A table case has a lower half with a sloping rim, and a deck inside that rests on a wooden cleat along each side. This part is the left wall. Datum: middle of its lower edge, outer face; mm.

- Front and back walls have rebates for its ends, 171 apart and 9 wide.
- Floor: 12 thick, level with the lower edge, its edge 4.6 inside the outer face.
- Rim: on a plane 102.5 up at mid-length, rising 30 degrees to the back.
- Cleat: 15 high and 160 long with square ends, parallel to the rim. Its middle is 77 up and 0.9 behind mid-length; its outer side lies 7 inside the wall's outer face.
- The cleat brings down up to 30 N from the deck.
- Glued joints, cherry outside, dry room.
- 10,000 a year.

Up to 30 N comes down on a sloping cleat, and a glued face alone would have to hold it in shear. I let the cleat into a groove 2 mm deep, so that the wood's edge carries it and also sets its angle during gluing.

The wall is 9 mm veneered MDF, to fill the neighbours' rebates; 7 mm remain behind the groove. The groove is 15.2 mm wide, with 0.1 mm for glue on each side. A router leaves round corners, here 3 mm, so the groove is 166 mm long and the cleat's square ends stay clear of them.

The outline is a plain four-sided shape, 171 mm long, 53.1 mm high at the front and 151.8 mm at the back. A rebate 12 mm high and 4.5 mm deep takes the floor and hides its edge.

The model, in FreeCAD:

```python
"""Base left."""

import FreeCAD as App
import Part
from FreeCAD import Vector
from math import radians, tan

SIZE = 180
WALL = 9
LIP = 4.5  # what a rebate leaves standing
FIT = 0.1  # glue line
SLOPE, SEAM_FRONT = 30, 53.5  # the lid parts from the base on this slope
FLOOR = 12  # its weight steadies the case under the open lid
PAD = 3
CORNER = 3
HALF = SIZE / 2
RISE = tan(radians(SLOPE))
SEAM_MID = SEAM_FRONT + HALF * RISE
DECK_T = 6
DECK_SUNK = 9
CUP_UPHILL = 12
CLEAT_H = 15
CLEAT_L = 160
CLEAT_Y = -24
CLEAT_SUNK = 2


def span(x, y, z):
    """A block between two values on each axis."""
    return Part.makeBox(
        abs(x[1] - x[0]), abs(y[1] - y[0]), abs(z[1] - z[0]), Vector(min(x), min(y), min(z))
    )


def floor_rebate(foot, thick):
    return span((-HALF, HALF), (foot, foot + FLOOR), (-thick, -LIP))


def base_side_outline(hand):
    end = HALF - LIP
    return [(-hand * end, 0), (hand * end, 0), (hand * end, SEAM_MID - PAD + end * RISE), (-hand * end, SEAM_MID - PAD - end * RISE)]


def cleat_groove(hand):
    """Middle, length, width and angle of the groove that houses a cleat."""
    _, y, z = ON_DECK.multVec(Vector(0, CLEAT_Y, -DECK_T - CLEAT_H / 2))
    return (hand * y, z - PAD), CLEAT_L + 2 * CORNER, CLEAT_H + 2 * FIT, hand * SLOPE


ON_DECK = App.Placement(Vector(0, 0, SEAM_MID), App.Rotation(Vector(1, 0, 0), SLOPE)) * App.Placement(
    Vector(0, CUP_UPHILL, -DECK_SUNK), App.Rotation()
)
hand = -1

middle, length, width, angle = cleat_groove(hand)
groove = Part.makeBox(length, width, CLEAT_SUNK, Vector(-length / 2, -width / 2, 0))
groove = groove.makeFillet(CORNER, [e for e in groove.Edges if e.BoundBox.ZLength > CLEAT_SUNK / 2])
groove.rotate(Vector(0, 0, 0), Vector(0, 0, 1), angle)
groove.translate(Vector(middle[0], middle[1], -WALL))

points = [Vector(x, y, -WALL) for x, y in base_side_outline(hand)]
side = Part.Face(Part.makePolygon(points + points[:1])).extrude(Vector(0, 0, WALL))
side = side.cut(floor_rebate(0, WALL)).cut(groove)

result = side
Part.show(result)
```
